A gear motor drives a transfer switch through ±90° from off. This part sits on the motor's shaft, moves a crank pin and tells three switches where the shaft is. Z is from the face that the shaft comes through.

- Shaft: 8 mm, with a flat 3 mm from its axis; it ends at Z 7.5 and has an M4 thread in its end.
- Crank pin: 6 mm, 25 mm from the axis, standing forward. At off it points to -90°.
- The first moving part in front lies at Z 11.6.
- Switch rollers: at 0° and ±92°, between Z 1.7 and 4.7. They reach in to 18.1 mm from the axis and must be pushed out about 2.6 mm, one at a time.
- Switch cases: up to Z 6.4, as near as 26.4 mm to the axis.
- Switch screws: heads up to Z 8, as near as 31.7 mm to the axis.
- Loads: 3 N m from the motor; up to 500 N along the crank when the mechanism is forced by hand, which acts on the pin at Z 12.6 or 15.6.
- 20,000 a year.

Cam, crank and flatted bore share one axis and differ only in outline and height, which suits pressing and sintering. One pressing gives all three, and only the pin's seat and the screw's countersink are cut afterwards.

The cam is a circle of 18 mm radius, just clear of the idle rollers, with a nose that reaches 20.7 mm. It points to 0°, 90° from the pin, so at off it presses the middle switch.

The crank lies in front of the rollers and the switch cases, from Z 7 to 10.7. There it must clear the screw heads: its end, 12 mm across, reaches 31 mm, 0.7 mm short of them. Beside the pin, (12 - 6) x 3.7 = 22 mm² of metal remains, and 500 N pulls on it with 23 MPa. The force also bends it, as it acts up to 15.6 - 8.85 = 6.75 mm in front of the crank's middle: 500 x 6.75 / (6 x 3.7² / 6) = 247 MPa, so 270 MPa in all. Plain sintered iron would yield. The disc must be of a sintered alloy steel with a yield point of at least 400 MPa, 1.5 times that stress.

The bore stops at the shaft's end. The 3.2 mm of metal in front of it takes a countersunk M4 screw, whose head doesn't stand out toward the parts ahead.

CAD program (FreeCAD, mm):

```python
"""Drive disc. A crank on top of the cam that works the three position switches

Z is 62 mm more here than in the brief.
"""

import math
import FreeCAD as App
import Part
from FreeCAD import Vector


def turned(point, angle, about=(0, 0)):
    """A point of a lever, given from its pivot, once the lever has turned by angle and its pivot lies at about."""
    c, s = math.cos(math.radians(angle)), math.sin(math.radians(angle))
    return (about[0] + c * point[0] - s * point[1], about[1] + s * point[0] + c * point[1])


def heading(a, b):
    return math.degrees(math.atan2(b[1] - a[1], b[0] - a[0]))


def grazing(a, b, r):
    """The heading from a that passes b at the distance r, on its left if r is positive."""
    return heading(a, b) + math.degrees(math.asin(r / math.dist(a, b)))


PRESS = 0.03  # the crank pin's seat is this much under the pin that is pressed into it
MOTOR_SHAFT = 8
MOTOR_FLAT = 3
FRAME_TOP = 62
MOTOR_TIP = 69.5
CRANK_R = 25
CRANK_PIN = 6
CAM_R, CAM_LIFT, CAM_NOSE, CAM_FLANK = 18, 2.7, 2, 18  # it cuts the motor at 87 degrees; the transfer switch has closed at 81
DISC_Z = (FRAME_TOP + 0.5, 69, 72.7)
SINTERED_PLAY = 0.1
DISC_HUB = 14.5


def pad(face, start, end):
    """Extrudes a face in the XY plane from one height to another."""
    return face.translated(Vector(0, 0, start)).extrude(Vector(0, 0, end - start))


def rod(d, start, end, at=(0, 0)):
    return Part.makeCylinder(d / 2, end - start, Vector(at[0], at[1], start))


def flatted(play=0):
    r, flat = (MOTOR_SHAFT + play) / 2, MOTOR_FLAT + play / 2
    x = math.sqrt(r**2 - flat**2)
    left, right = Vector(-x, flat, 0), Vector(x, flat, 0)
    arc = Part.Arc(left, Vector(0, -r, 0), right).toShape()
    return Part.Face(Part.Wire([arc, Part.makeLine(right, left)]))


def crank_arm(hub):
    points = [(1 - hub, -3), (0.2 - CRANK_PIN, -CRANK_R - 1.4), (CRANK_PIN - 0.2, -CRANK_R - 1.4), (hub - 1, -3)]
    return Part.Face(Part.makePolygon([Vector(x, y, 0) for x, y in [*points, points[0]]]))


def cam_lobe():
    foot, nose = turned((CAM_R - 0.2, 0), CAM_FLANK), (CAM_R + CAM_LIFT - CAM_NOSE, 0)
    crest = turned((0, CAM_NOSE), grazing(foot, nose, CAM_NOSE), nose)
    low, high = Vector(crest[0], -crest[1], 0), Vector(crest[0], crest[1], 0)
    tip = Part.Arc(low, Vector(CAM_R + CAM_LIFT, 0, 0), high).toShape()
    flanks = Part.makePolygon([high, Vector(foot[0], foot[1], 0), Vector(0, 0, 0), Vector(foot[0], -foot[1], 0), low])
    return Part.Face(Part.Wire([tip, *flanks.Edges]))


disc = rod(2 * CAM_R, DISC_Z[0], DISC_Z[2])
disc = disc.fuse(pad(cam_lobe(), DISC_Z[0], DISC_Z[2])).removeSplitter()

crank = pad(crank_arm(DISC_HUB), DISC_Z[1], DISC_Z[2])
crank = crank.fuse(rod(2 * CRANK_PIN, DISC_Z[1], DISC_Z[2], (0, -CRANK_R))).removeSplitter()
disc = disc.fuse(crank).removeSplitter()

disc = disc.cut(pad(flatted(SINTERED_PLAY), DISC_Z[0], MOTOR_TIP))
disc = disc.cut(rod(CRANK_PIN - PRESS, DISC_Z[1], DISC_Z[2], (0, -CRANK_R)))

# countersunk screw hole, 90 degrees
sink = 4.48 - 2.25
disc = disc.cut(rod(2 * 2.25, DISC_Z[0], DISC_Z[2]))
disc = disc.cut(Part.makeCone(2.25, 4.48, sink, Vector(0, 0, DISC_Z[2] - sink)))

result = disc.removeSplitter()
Part.show(result)
```
